- Insulating carrier for three charging strips on the outside of a vehicle's rear skirt; 51.2 V, 150 A.
- Datum: the centre of the middle strip. Strips are 200 x 19.05 x 9.5 mm, lie level, 32 mm apart, and must stand proud of the carrier.
- Each strip is held from behind by M6 screws at ±70 mm. At its middle an 18 mm copper post leads the current inward and mustn't press on the carrier.
- The skirt is 1.9 mm sheet with a window of 200 x 104 mm, and 6.6 mm holes at ±118 / ±48 mm.
- The dock's sprung contacts push with 100 N on each strip.
- Indoors, some warmth from the contacts. One per vehicle, 20 a year.

Live copper that may get warm calls for a rigid insulator that doesn't soften. I mill the block from phenolic laminate, 260 x 120 x 16 mm; for 20 a year a mould isn't worth making.

Three pockets 8 mm deep locate the strips and leave them 1.5 mm proud. Each pocket is 209 mm long, so the strip's square ends clear the cutter's 4 mm corner radius. Ribs of 12.6 mm remain between the pockets.

The floor has 6.6 mm holes for the strip screws and 18.5 mm holes for the posts. The posts pass freely, so the current joint never clamps on laminate, which could creep.

Four M6 threads at the corners take screws from inside the skirt, outside its window. Over that 236 mm span, 300 N makes 17.7 N m. The two ribs and the 18.3 mm edges outside the pockets carry it alone at about 7 MPa.

CAD program (CadQuery, mm):

```python
"""Contact block. x runs along the strips and z outward from the skirt; z = 0 is the back face, and the middle strip's centre lies at (0, 0, 12.8)."""

import cadquery as cq

CLEAR = {3: 3.4, 4: 4.5, 5: 5.5, 6: 6.6, 8: 9, 10: 11, 12: 13.5, 16: 17.5, 20: 22, 24: 26}  # ISO 273 medium


def corners(a, b):
    return [(i * a, j * b) for i in (-1, 1) for j in (-1, 1)]


CHARGE_BLOCK = (260, 120, 16)
STRIP = (200, 19.05, 9.525)
STRIP_PITCH = 32
STRIP_SCREWS = (-70, 70)
TERMINAL = (18, 25)
STRIP_SUNK, BLOCK_FEET = 8, corners(CHARGE_BLOCK[0] / 2 - 12, CHARGE_BLOCK[1] / 2 - 12)
STRIP_POCKET = (STRIP[0] + 9, STRIP[1] + 0.35)

strip_centres = [(0, k * STRIP_PITCH) for k in (-1, 0, 1)]

pockets = (
    cq.Workplane("XY", origin=(0, 0, CHARGE_BLOCK[2] - STRIP_SUNK))
    .pushPoints(strip_centres)
    .rect(*STRIP_POCKET)
    .extrude(STRIP_SUNK)
    .edges("|Z")
    .fillet(4)
)

result = (
    cq.Workplane("XY")
    .rect(*CHARGE_BLOCK[:2])
    .extrude(CHARGE_BLOCK[2])
    .edges("|Z")
    .fillet(8)
    .cut(pockets)
    .faces(">Z")
    .workplane(origin=(0, 0, CHARGE_BLOCK[2]))
    .pushPoints([(x, y) for x in STRIP_SCREWS for _, y in strip_centres])
    .hole(CLEAR[6])
    .faces(">Z")
    .workplane(origin=(0, 0, CHARGE_BLOCK[2]))
    .pushPoints(BLOCK_FEET)
    .hole(6)
    .faces(">Z")
    .workplane(origin=(0, 0, CHARGE_BLOCK[2]))
    .pushPoints(strip_centres)
    .hole(TERMINAL[0] + 0.5)
)
```
